A steering gearmotor hangs beside a wheel, and this part holds it at the right distance from the big gear. Datum: steering axis, y toward the motor, z from the floor, in mm.

The motor's axis must stand at y 147, since the gears are cut for that distance. Its gearbox face is at z 190, with a pilot 40 across and 3 high and four M5 threads on a 52 circle, 45° off the axes. The pinion, 46 across, starts at z 204. The big gear's underside is at z 206, and its teeth reach radius 128.

Two posts, 20 across, come down from the carrier at (±48, 156) and end at z 194; an M8 screw runs up through each. At peak the teeth push with 0.6 kN at z 212, and the gearbox twists with 12 Nm. 80 a year.

Everything depends on the 147 mm between the gears, so the seats must be true to each other. I mill the plate from 6061, with the 40.02 mm gearbox seat and the two 20 mm post seats cut in one set-up. Clearance holes alone would let the motor shift by their play and change the backlash.

The plate is 6 mm thick, from z 190 to 196. That is twice the pilot's height. The M5 heads on top end at 201, 3 mm under the pinion, which partly covers them; a plate 10 mm thick would drive them into it.

The post seats are 2 mm deep and leave 4 mm of metal under each post for the M8 screw. With the posts 96 mm apart, the 12 Nm twist loads each with 125 N. The teeth's push adds 0.3 kN to each, and another 50 N because the motor's axis stands 9 mm off the posts' line. These act in different directions, so the worse post carries 0.4 kN sideways. The posts' ends have a 0.5 mm chamfer, so 1.5 mm of the seat's depth bears. On 20 mm by 1.5 mm that is 13 MPa, which is little for 6061.

The outline wraps the gearbox with a 34 mm radius and the posts with 14 mm.

The model, in OpenSCAD:

```openscad
// Steering motor plate.
// The seats of the gearbox and of the two posts set the gears' centre distance.
// Z 0 is the plate's underside, 190 mm above the floor.

$fn = 96;

eps = 0.01;

// clearance holes, ISO 273
CLEAR_5 = 5.5;
CLEAR_8 = 9;

function pair(x, y) = [[-x, y], [x, y]];

function polar(r, angle) = [r * cos(angle), r * sin(angle)];

function bolt_circle(d, count, start = 0) =
    [for (k = [0 : count - 1]) polar(d / 2, start + 360 * k / count)];

MODULE = 2;
GEAR_TEETH = 126;
PINION_TEETH = 21;
PINION_Y = MODULE * (GEAR_TEETH + PINION_TEETH) / 2;
POSTS = pair(48, 156);
POST_D = 20;
MOTOR_PLATE_T = 6;
POST_SEAT = 2;  // depth in the motor plate

MOTOR_PLATE = [[POSTS[0], 14], [[0, PINION_Y], 34], [POSTS[1], 14]];  // centre, radius
MOTOR_PILOT = 40 + 0.02;
MOTOR_SCREWS = [for (p = bolt_circle(52, 4, 45)) [0, PINION_Y] + p];

module holes(points, d) {
    for (p = points)
        translate(p) circle(d = d);
}

module bore(d, z0, z1, points) {
    translate([0, 0, z0])
        linear_extrude(z1 - z0)
            holes(points, d);
}

module steering_motor_plate() {
    difference() {
        linear_extrude(MOTOR_PLATE_T)
            difference() {
                hull()
                    for (c = MOTOR_PLATE)
                        translate(c[0]) circle(r = c[1]);
                holes([[0, PINION_Y]], MOTOR_PILOT);
                holes(MOTOR_SCREWS, CLEAR_5);
                holes(POSTS, CLEAR_8);
            }
        bore(POST_D, MOTOR_PLATE_T - POST_SEAT, MOTOR_PLATE_T + eps, POSTS);
    }
}

steering_motor_plate();
```
